A compressed-air regulator can hang beneath a horizontal cabinet panel, with its knob above. We need the nut that holds it there, 100,000 a year.

The regulator's neck comes up through the panel and carries an M42 × 1.5 thread. Measured from the shoulder on which the panel rests, the neck's thread ends 12 mm up, with a 2.5 mm chamfer at its end. The knob's underside is 16 mm up. The knob is 40 mm across, and the nut must pass over it.

The nut carries the unit's 1.2 kg and up to 50 N of hand force when the knob is pushed down. It is fitted and removed by hand, indoors, at 5 to 60 °C.

The load is light: 12 N of weight and 50 N from the hand make 62 N, spread round a 42 mm thread. Acetal carries that easily and does not rust. The nut is injection-moulded on a core that unscrews, so the thread needs no cutting.

The thread's crests leave about 40.4 mm clear, which just passes the 40 mm knob. At 8 mm high, the nut leaves room for a 4 mm panel before it stands past the end of the neck.

The outside is 50 mm across, with eight shallow flutes for the fingers. They are 1 mm deep, so at the nut's foot 3 mm of wall remains outside the thread in the flutes and 4 mm between them. The sides taper by 1° so that the nut leaves the tool, and the upper rim is bevelled.

The part in build123d (millimetres):

```python
"""Panel nut. Origin on its underside."""

from build123d import *

SUB = Mode.SUBTRACT
PANEL_M = 42
PANEL_NUT_D, PANEL_NUT_H = 50, 8


def outline(points, plane=Plane.XY):
    """A face through corners (u, v), or (u, v, radius) where they are rounded."""
    with BuildSketch(plane) as sketch:
        Polygon(*[p[:2] for p in points], align=None)
        for u, v, radius in (p for p in points if len(p) == 3):
            fillet(sketch.vertices().sort_by_distance((u, v, 0))[0], radius)
    return sketch.sketch


def turned(*profile, at=(0, 0, 0), along=(0, 0, 1), mode=Mode.ADD):
    """Revolves corners (radius, height) into the piece that is being built."""
    plane = Plane(at, z_dir=along)
    revolve(outline(profile, Plane(at, plane.x_dir, -plane.y_dir)), Axis(at, along), mode=mode)


with BuildPart() as part:
    with BuildSketch() as plan:
        Circle(PANEL_NUT_D / 2)
        with PolarLocations(PANEL_NUT_D / 2 + 11, 8, 22.5):
            Circle(12, mode=SUB)
    extrude(amount=PANEL_NUT_H, taper=1)
    turned((PANEL_NUT_D / 2 - 1.5, PANEL_NUT_H), (PANEL_NUT_D / 2, PANEL_NUT_H - 1.2), (PANEL_NUT_D / 2, PANEL_NUT_H), mode=SUB)
    Hole(PANEL_M / 2)

result = part.part
```
